A crop carrier's wheel hub turns on a fixed axle. This part closes the hub on the side toward the vehicle and carries one of its two bearings. Datum: the wheel's axis, with z = 0 at the vehicle's side wall and z positive outward.

- Hub shell: end face at z = 17.5, bore 119, outside 142, six M5 threads on a 129 circle.
- Ball bearing 30 x 55 x 9 with C3 clearance, from z = 9 to 18. Its outer ring must stay tight up to 80 °C.
- Shaft seal 35 x 47 x 6, from z = 3 to 9.
- An O-ring of 1.5 cord seals against the shell's bore.
- Fixed axle flange: a cone from 60 diameter at z = 20 to 100 at z = 23.5, then flat. Do not touch it.
- Fixed sleeve flange, 48 diameter, ends at z = 1.
- Loads through the bearing: up to 1.7 kN radial alone, or 0.7 kN radial with 1.0 kN outward.
- Wet grass and dust, IP54. 240 a year.

Bearing, seal and shell must share one axis, so I turn the part from a 6061-T6 slug and cut pilot, bearing seat and seal seat in one chucking.

- Aluminium grows away from a steel ring by 11 x 10⁻⁶ x 60 K x 55 = 0.036 mm between 20 and 80 °C. The seat is therefore 54.96, which is 0.04 tight on a ring of 55.00. About 0.6 of that squeeze reaches the balls' track, 0.024, and C3 clearance is 0.013 to 0.028, so it doesn't leave room in every bearing: in the tightest P7 seat, 54.949, one can be preloaded by 0.6 x 0.051 - 0.013 = 0.018 at 20 °C. That costs some drag, which a slow wheel bears, and it fades as the cover warms. At the other end, rings run down to 54.987 and a P7 seat up to 54.979, so the loosest pair is 0.008 tight at 20 °C and 0.028 loose at 80 °C. The fit alone doesn't hold every ring, so the bearing must go into the warmed cover on retaining compound, which fills that gap.
- The seal seat is smaller than the bearing's, so the step at z = 9 becomes the shoulder that takes the outward thrust.
- The pilot is 118.95, for 0.05 of play in the shell, and carries the O-ring groove, 2 wide.
- A 5 mm flange with six 5.5 holes takes the screws.
- Inside, the face follows the axle flange's cone with a 1 mm gap, which leaves the web as thick as the room allows.
- The 60 mm boss ends at z = 2, 1 mm from the sleeve flange. That narrow gap keeps grass from the seal.

The model, in build123d:

```python
"""Inner cover."""

import math
from build123d import *

HUB_PCD, HUB_SCREWS = 129, 6
DRUM_D = 142
DRUM_Z = 17.5
INNER_FACE_Z, INNER_BOSS_D, INNER_BOSS_Z = 12.5, 60, 2
LEAD_IN = 0.5
PILOT_PLAY = 0.05
SHELL_BORE = 119
O_GROOVE_W = 2
O_GROOVE_DEEP = 1.15
INNER_BEARING, INNER_BEARING_Z = (30, 55, 9, 38), 9  # 16006: bore, outside, width, over the inner ring
SEAL_D = 47
SEAL_W = 6
SEAL_LIP_BORE = 40
FLANGE_Z = (23.5, 31)
FLANGE_CONE = (60, 100)
INNER_SEAT = INNER_BEARING[1] - 0.04
CLEAR = {2: 2.4, 3: 3.4, 4: 4.5, 5: 5.5, 6: 6.6, 8: 9}


def polar(r, angle):
    return r * math.cos(math.radians(angle)), r * math.sin(math.radians(angle))


def circle_of(pcd, count, start=0):
    return [polar(pcd / 2, start + k * 360 / count) for k in range(count)]


def half_section(corners):
    """Half of a turned piece. Corners are (diameter, z), with a chamfer as a third number, or a radius if that is negative."""
    with BuildSketch() as half:
        Polygon(*[(c[0] / 2, c[1]) for c in corners], align=None)
        for d, z, edge in [c for c in corners if len(c) == 3]:
            corner = half.vertices().sort_by_distance((d / 2, z, 0))[0]
            chamfer(corner, edge) if edge > 0 else fillet(corner, -edge)
    return Plane.XZ * half.sketch


def groove(low_d, high_d, z, wide):
    return half_section([(low_d, z), (high_d, z), (high_d, z + wide), (low_d, z + wide)])


def discs(places, d, plane=Plane.XY):
    with BuildSketch(plane) as pattern:
        with Locations(*places):
            Circle(d / 2)
    return pattern.sketch


COVER_HOLES = circle_of(HUB_PCD, HUB_SCREWS)
INNER_BEARING_END, INNER_COVER_END, SEAL_Z = INNER_BEARING_Z + INNER_BEARING[2], FLANGE_Z[0] - 1, INNER_BEARING_Z - SEAL_W
INNER_COVER = [(SEAL_LIP_BORE, INNER_BOSS_Z), (INNER_BOSS_D, INNER_BOSS_Z, -3), (INNER_BOSS_D, INNER_FACE_Z, -4), (DRUM_D, INNER_FACE_Z, -2), (DRUM_D, DRUM_Z),
               (SHELL_BORE - PILOT_PLAY, DRUM_Z), (SHELL_BORE - PILOT_PLAY, INNER_COVER_END, LEAD_IN), (FLANGE_CONE[1], INNER_COVER_END), (FLANGE_CONE[0], INNER_BEARING_END + 1),
               (INNER_SEAT, INNER_BEARING_END + 1, LEAD_IN), (INNER_SEAT, INNER_BEARING_Z), (SEAL_D, INNER_BEARING_Z, LEAD_IN), (SEAL_D, SEAL_Z), (SEAL_LIP_BORE, SEAL_Z)]
INNER_GROOVE = (SHELL_BORE - 2 * O_GROOVE_DEEP, DRUM_Z + 1.5, O_GROOVE_W)

with BuildPart() as cover:
    revolve(half_section(INNER_COVER), Axis.Z)
    revolve(groove(INNER_GROOVE[0], SHELL_BORE, *INNER_GROOVE[1:]), Axis.Z, mode=Mode.SUBTRACT)
    extrude(discs(COVER_HOLES, CLEAR[5]), DRUM_Z, mode=Mode.SUBTRACT)

result = cover.part
```
